The first gear of a small toy gearbox sits on a brushed motor with a knurled 2 mm shaft, 9.5 mm long from the motor's face. It turns at 10,000 rpm and must give a 3:1 reduction into a nylon crown gear of 27 teeth, module 0.5.

The crown's axis crosses the shaft's at right angles, 14.7 mm from the motor's face. Its teeth lie between radii of 6.5 and 7.7 mm. Their tips are 2 mm and their roots 3 mm from the shaft's axis. The crown's hub has a radius of 3.3 mm, and the motor's bearing nose stands 1.6 mm out of its face.

Torque at the current limit is 2.8 mN m. The pinion must stay on without glue or a screw, and run quietly in grease. We need 300,000 a year.

A 3:1 ratio into 27 teeth fixes nine teeth at module 0.5. That few would be badly undercut in standard form, so the profile is shifted outward by 0.4 module. The roots grow thicker, and the tip circle becomes 5.8 mm. Its 2.9 mm radius stays 0.1 mm short of the crown's roots.

I mould it in acetal, which runs well on nylon and is quieter than brass. The tooth load is only 2.8 / 2.25 = 1.2 N.

The bore is 1.98 mm on the 2 mm shaft, a 1 % press that the knurl backs up. Between bore and tooth roots 0.8 mm of wall remains.

The length is 4.5 mm. Flush with the shaft's end, the pinion spans 5.2 to 9.7 mm from the crown's axis. That covers the crown's teeth with over a millimetre to spare at each end, and clears the hub.

The model, in CadQuery:

```python
"""Motor pinion. Z runs along the shaft, away from the motor; Z = 0 is the pinion's near end, 5 mm from the motor's face."""

import math
import cadquery as cq

LEAD_IN = 0.3  # at the mouth of every bore
MODULE, SHIFT, BACKLASH, ROOT_FILLET = 0.5, 0.4, 0.12, 0.12
MOTOR_TEETH = 9
MOTOR_PINION_LENGTH = 4.5
GEAR_PIN = 2
PRESS = 0.02


def polar(radius, degrees):
    return radius * math.cos(math.radians(degrees)), radius * math.sin(math.radians(degrees))


def toothed(teeth, shift):
    """The outline of an involute gear of 20 degrees with rounded roots, with a tooth on its X axis."""
    pitch, pressure = MODULE * teeth / 2, math.radians(20)
    base, root, tip = pitch * math.cos(pressure), pitch + MODULE * (shift - 1.25), pitch + MODULE * (shift + (0.9 if shift > 0 else 1))

    def half(radius):
        angle = math.acos(min(base / radius, 1))
        thick = MODULE * (math.pi / 2 + 2 * shift * math.tan(pressure)) - BACKLASH / 2
        return math.degrees(thick / (2 * pitch) + math.tan(pressure) - pressure - math.tan(angle) + angle)

    start, flare = max(base, root + 2 * ROOT_FILLET), math.degrees(ROOT_FILLET / root)
    foot = half(start) + flare
    middle, fillet_middle = (start + tip) / 2, (root + start) / 2
    gear = cq.Workplane("XY").moveTo(*polar(root, -foot))
    for turn in (360 * k / teeth for k in range(teeth)):
        gear = (
            gear
            .threePointArc(polar(fillet_middle, turn - half(start) - flare / 4), polar(start, turn - half(start)))
            .threePointArc(polar(middle, turn - half(middle)), polar(tip, turn - half(tip)))
            .lineTo(*polar(tip, turn + half(tip)))
            .threePointArc(polar(middle, turn + half(middle)), polar(start, turn + half(start)))
            .threePointArc(polar(fillet_middle, turn + half(start) + flare / 4), polar(root, turn + foot))
            .lineTo(*polar(root, turn + 360 / teeth - foot))
        )
    return gear.close()


bore = GEAR_PIN - PRESS

pinion = (
    toothed(MOTOR_TEETH, SHIFT)
    .extrude(MOTOR_PINION_LENGTH)
    .cut(cq.Workplane("XY").circle(bore / 2).extrude(MOTOR_PINION_LENGTH))
)

# A seat without draft, with a lead-in at both ends.
pinion = (
    pinion.edges("%CIRCLE")
    .edges(cq.selectors.BoxSelector((-1.1, -1.1, -1), (1.1, 1.1, MOTOR_PINION_LENGTH + 1), boundingbox=True))
    .chamfer(LEAD_IN)
)

result = pinion
```
